- This part holds a pivoting arcing blade out in front of a fuse holder, feeds it 50 A briefly, and stops its return.
- Datum: the flat end of the holder's bronze boss, 25 mm across, on the pivot axis. It has a 14.5 mm square pocket, 8.1 mm deep with level and upright sides, then an M5 thread.
- Blade: 3 mm thick, 21 mm wide, its back 29.5 mm in front of the datum. At rest it slopes up 16°; it turns upward 55° from there.
- Pivot: M5 shoulder screw, shoulder 6 x 40 mm, with a wave washer 2 mm high before the blade.
- A return spring coils round the axis behind the blade: 21.9 mm long, 26.5 mm outside, 20.9 mm inside when wound.
- The returning blade tips the part with about 12 N m at the datum (estimate, to be tested).
- Outdoors, salt air; 20,000 a year.

The blade's blow lands about 30 mm in front of the boss, so the spacer has to be clamped hard as well as keyed.

- **Clamping:** the 6.15 mm bore ends in a 2 mm floor, 5.5 mm behind the boss's face, where the screw's shoulder bears. Tightened to 2 N m, the M5 thread gives 2 / (0.2 x 0.005) = 2 kN. At about 9 mm from the axis that resists 18 N m, against the 12 expected. The blade stays free to turn on the shoulder.
- **Key:** 14 mm square and 7.5 mm long, it stops rotation. It ends 0.6 mm short of the pocket's floor, so the 20 mm stem seats on the boss.
- **Flange:** 28 mm across, it covers the 26.5 mm coil and gives the blade a flat contact face.
- **Stop:** as high as the blade is thick, it meets 12 mm of the blade's lower edge.

It is investment cast in bronze and tinned. The die parts at the flange and opens along the axis without slides; the bore is then drilled and counterbored.

CAD program (CadQuery, mm):

```python
"""Blade spacer. The pivot axis is z, pointing forward to the blade; z = 0 lies 19 mm (BOSS_H) behind the flat end of the holder's boss."""

import cadquery as cq

CHUTE_OFFSET = 50
BLADE_ANGLE = 16
BLADE_W = 21
BLADE_T = 3
BLADE_BACK = CHUTE_OFFSET - BLADE_T / 2
SHOULDER_L = 40
BLADE_HOLE = 6.15
WAVE_H = 2  # the wave spring presses the blade onto the spacer: it keeps the blade square and its current off the pivot
SCREW_SEAT = BLADE_BACK + BLADE_T + WAVE_H - SHOULDER_L
SPACER_FLOOR, SPACER_HOLE = 2, 5.1  # the screw's shoulder bears on this floor and clamps the spacer to the ferrule's boss
SPACER_FOOT = SCREW_SEAT - SPACER_FLOOR
SPACER_D = 20
SPACER_KEY = 14
SPACER_FLANGE_D = 28
SPACER_FLANGE_T = 5
BOSS_H = 19

edge = -BLADE_W / 2
blade_back = cq.Workplane("XY", origin=(0, 0, BLADE_BACK))

key = (
    cq.Workplane("XY", origin=(0, 0, SPACER_FOOT))
    .rect(SPACER_KEY, SPACER_KEY)
    .extrude(BOSS_H)
)
body = (
    blade_back.circle(SPACER_D / 2)
    .extrude(BOSS_H - BLADE_BACK)
    .union(blade_back.circle(SPACER_FLANGE_D / 2).extrude(-SPACER_FLANGE_T))
    .edges("%CIRCLE")
    .filter(lambda e: abs(e.radius() - SPACER_D / 2) < 0.01)
    .edges(">Z")
    .fillet(1)
)

# the blade's stop
stop = (
    blade_back.polyline([(7, edge), (7, -18), (19, -23), (19, edge)])
    .close()
    .extrude(BLADE_T)
)
arm = (
    blade_back.polyline([(0, 0), (-5, -13), (19, -23), (19, 0)])
    .close()
    .extrude(-SPACER_FLANGE_T)
    .edges("|Z")
    .edges("<Y")
    .fillet(2)
    .union(stop.edges("|Z").edges("<Y").fillet(2))
    .rotate((0, 0, 0), (0, 0, 1), BLADE_ANGLE)
)

spacer = (
    key.union(body)
    .union(arm)
    .copyWorkplane(blade_back)
    .cboreHole(SPACER_HOLE, BLADE_HOLE, BLADE_BACK - SCREW_SEAT)
)

result = spacer
```
